A hinged sheet-steel door closes an electrical compartment, and its free edge needs something to shut against and latch behind. Two steel shelves bound the compartment; the lower one's top face is datum, and the upper one's underside is 578 mm above. The door's folded rim, 1.2 mm thick, lands on the jamb from 99 to 542 mm up. The latch turns an arm behind the jamb: its axis is 343 mm up and 54 mm in from the door's free edge, and the arm is 50 mm long. Its depth can be adjusted. Electrical units start 12 mm behind the rim's landing plane. Allow for a 50 N pull on the latched door. Dry indoor air. Quantity: 600 a year.

A plain flat bar does both jobs: the rim closes on its front and the latch arm hooks behind its back. It is 25 × 5 mm S235, sawn to 578 mm so that it fits between the shelves, and welded to both. It needs no holes.

The bar is centred on the door's free edge. The arm's tip stops 4 mm short of that edge, and the bar reaches 12.5 mm inward, so the arm has 8.5 mm to hold on. The other half of the width lies outside the door, so the rim still lands if the door hangs a little off.

At 5 mm thick, the bar leaves 7 mm behind it for the latch arm. With both ends held rigid, 50 N at mid-length bends it by 50 × 578³/(192 × 210,000 × 260) = 0.9 mm; with ends free to turn it would be four times that, 3.7 mm. Welded to 3 mm shelves, which give a little, it lies between the two. The latch's adjustment can't take this up, as the rim and the arm both bear on the bar and the door moves out with it. The door stays latched, though, and the bar springs back: even with free ends its stress is only (50 × 578/4)/(25 × 5²/6) = 69 N/mm², against a yield point of 235.

The model, in CadQuery:

```python
"""Strike jamb.

z = 0 lies 413 under the lower shelf's top face. The door's rim lands on y = 5, and the latch arm hooks behind y = 0.
"""

import cadquery as cq

SHELL_SCREW_Z = (447, 1028)
SHELF_T = 3
TAB_RISE = 37
SHELF_Z = [z - TAB_RISE for z in SHELL_SCREW_Z]
JAMB_W, JAMB_T = 25, 5

z0 = SHELF_Z[0] + SHELF_T
z1 = SHELF_Z[1]

result = (
    cq.Workplane("XY", origin=(0, 0, z0))
    .box(JAMB_W, JAMB_T, z1 - z0, centered=(True, False, False))
)
```
